Behind a dark window in a robot's white front shield sits a depth camera that works in infrared. The window should hide it and look flush.

Origin: tower axis; x across, z above the floor, millimetres. The shield is a cylinder, outer radius 204, inner 201. Its opening, seen from the front, lies 2.3 outside this line: an upper arc through (0, 472.5) and (±36, 471.5), a lower arc through (0, 416) and (±34, 423.8), both running out to tips at (±71.5, 453).

The camera is 90 wide and centred at z 446; its flat face is 190 in front of the axis. Screw bosses inside the shield start at x ±81, z 445. The window goes in from behind, without visible fixings, and guests wipe and poke it. 3,000 per year.

Black acrylic that passes infrared hides the camera and lets it work, and moulding gives the curved lens shape with its own gloss.

The piece is a plug with a flange. The plug fills the shield's opening with up to 0.3 mm of gap, and its face follows the 204 mm radius, so it sits flush. Its sides taper by 0.6 degrees, which draws it from the mould and guides it into the opening. The flange is 1.5 mm thick and laps 3.7 mm behind the shield's edge. It takes the glue, and a poke from outside goes into that bond. At x ±77.5 it ends before the screw bosses.

In front of the camera the back is hollowed, so the infrared passes an even 1.8 mm of acrylic. The inside of the flange lies at radius 199.5, about 4 mm ahead of the camera's corners.

CAD program (CadQuery, mm):

```python
"""Sensor window."""

import cadquery as cq

FAR, HIGH = 300, 1000  # beyond and above every cover
WALL = 3
LEAST_DRAFT = 0.6
CORE_R = 204
WINDOW_TOP = [(0, 472.5), (36, 471.5), (71.5, 453)]
WINDOW_FOOT = [(0, 416), (34, 423.8), (71.5, 453)]
WINDOW_TIP = 2  # the window stands so far round these lines
WINDOW_T, WINDOW_LAP, WINDOW_FLANGE = 1.8, 4, 1.5
BULKHEAD_Y = -165


def across(y):
    """An upright plane at y, drawn in (x, z); it looks toward -y, where the shield's front is."""
    return cq.Workplane("XZ", origin=(0, y, 0))


def both_sides(half):
    return [(-x, z) for x, z in half[:0:-1]] + half


def tube(inner, outer):
    return cq.Workplane("XY").circle(outer).circle(inner).extrude(HIGH)


def window_outline(grown):
    edges = []
    for line in (WINDOW_TOP, WINDOW_FOOT):
        left, *middle, right = [cq.Vector(x, BULKHEAD_Y, z) for x, z in both_sides(line)]
        crown = cq.Edge.makeThreePointArc(*middle)
        edges += [
            crown,
            cq.Edge.makeTangentArc(middle[0], crown.tangentAt(0) * -1, left),
            cq.Edge.makeTangentArc(middle[-1], crown.tangentAt(1), right),
        ]
    outline = cq.Wire.assembleEdges(edges)
    return across(BULKHEAD_Y).add(outline).toPending().offset2D(WINDOW_TIP + grown)


back = CORE_R - WALL
flange = window_outline(WINDOW_LAP).extrude(FAR).intersect(tube(back - WINDOW_FLANGE, back))
hollow = (
    window_outline(0.6 - WINDOW_FLANGE)
    .extrude(CORE_R + BULKHEAD_Y + 1, taper=LEAST_DRAFT)
    .intersect(cq.Workplane("XY").circle(CORE_R - WINDOW_T).extrude(HIGH))
)
window = (
    window_outline(0.4)
    .extrude(CORE_R + BULKHEAD_Y + 1, taper=LEAST_DRAFT)
    .intersect(tube(back - WINDOW_FLANGE / 2, CORE_R))
    .union(flange)
    .cut(hollow)
)

result = window
```
